- Keeps hose water (IP55) out of a robot's body where its charging block sits on the nose.
- Datum: the centre of the block's back, which is flat, 104 × 82 mm.
- Opposite it: painted aluminium sheet, only 2 mm thick, with two level slots 88 × 18 mm, centred 27.5 mm above and below the datum. Live 42 V terminals pass through them and must not be touched.
- Two M5 screws, 40 mm left and right of the datum, pull the block on. Washers of 9 mm diameter round them hold the gap at 1 mm.
- Sun and fertiliser mist.
- 50 a year.

Only two screws, 80 mm apart, press on a 2 mm sheet. Solid rubber would bow the sheet and leave the far edges loose, so I use soft closed-cell EPDM foam, which also stands sun and water.

It is 1.5 mm thick and the washers stop it at 1 mm. That is a third of squeeze, the same however hard the screws are turned.

The outline follows the block, 104 × 82 mm. The two slots match those in the sheet, so no foam lies against the terminals. They leave 8 mm of seal at the ends and 4.5 mm along the top and bottom edges, which is the narrowest place. The screw holes are 9 mm, so that the washers sit inside them and bear on metal and block, not on foam.

Fifty a year don't pay for a cutting die; a laser cuts it from sheet.

The model, in FreeCAD:

```python
"""Charging gasket."""

import FreeCAD as App
import Part
from FreeCAD import Vector

STOP_WASHER = {3: 5, 4: 7, 5: 9}
NOSE_FOAM = 1.5
CHARGE_W = 104
CHARGE_H = 82
STRIP_H = 27
STRIP_SCREW_Y = 35
CHARGE_SCREW_Y = 40
TERMINAL_WAY = 18
STRIP_Z = (CHARGE_H - STRIP_H) / 2


def slot(length, width, y):
    x, r = length / 2, width / 2
    wire = Part.Wire([
        Part.LineSegment(Vector(-x, y - r, 0), Vector(x, y - r, 0)).toShape(),
        Part.Arc(Vector(x, y - r, 0), Vector(x + r, y, 0), Vector(x, y + r, 0)).toShape(),
        Part.LineSegment(Vector(x, y + r, 0), Vector(-x, y + r, 0)).toShape(),
        Part.Arc(Vector(-x, y + r, 0), Vector(-x - r, y, 0), Vector(-x, y - r, 0)).toShape(),
    ])
    return Part.Face(wire).extrude(Vector(0, 0, NOSE_FOAM))


def charging_holes(screw):  # air round the live terminals
    holes = [slot(2 * STRIP_SCREW_Y, TERMINAL_WAY, y) for y in (-STRIP_Z, STRIP_Z)]
    for x in (-CHARGE_SCREW_Y, CHARGE_SCREW_Y):
        holes.append(Part.makeCylinder(screw / 2, NOSE_FOAM, Vector(x, 0, 0)))
    return holes


def gasket_of(size, openings):
    width, height = size
    gasket = Part.makeBox(width, height, NOSE_FOAM, Vector(-width / 2, -height / 2, 0))
    return gasket.cut(openings)


def make_charging_gasket():
    return gasket_of((CHARGE_W, CHARGE_H), charging_holes(STOP_WASHER[5]))


result = make_charging_gasket()
Part.show(result)
```
